Four screws hold a drive cage to a server's front, and technicians should see at once which holes take them. This part marks one such hole on a bright galvanised flange and stays there when the screw is out. The hole is 4.9 mm wide, its centre 5 mm from the flange's free edge; the M4 screw has a 9 mm head, which clamps the part. It works indoors, and its own weight is the only load while the screw is away. 80,000 a year.

A dark ring against bright zinc is mark enough, so this is black polycarbonate film with its own adhesive, 0.25 mm thick. It needs no tool to fit and can't drop when the screw comes out.

The outside is 10 mm across. That shows 0.5 mm all round the 9 mm head and just reaches the flange's edge without hanging over it. The bore matches the 4.9 mm hole, so the shank passes freely.

A steel-rule die cuts it from the roll. The ring is 2.55 mm wide, enough for the film to be cut and peeled without tearing.

The model, in CadQuery:

```python
"""Washer."""

import cadquery as cq

MOUNT_D = 4.9
WASHER_D, WASHER_T = 10, 0.25

result = (
    cq.Workplane("XY")
    .circle(WASHER_D / 2)
    .circle(MOUNT_D / 2)
    .extrude(WASHER_T)
)
```
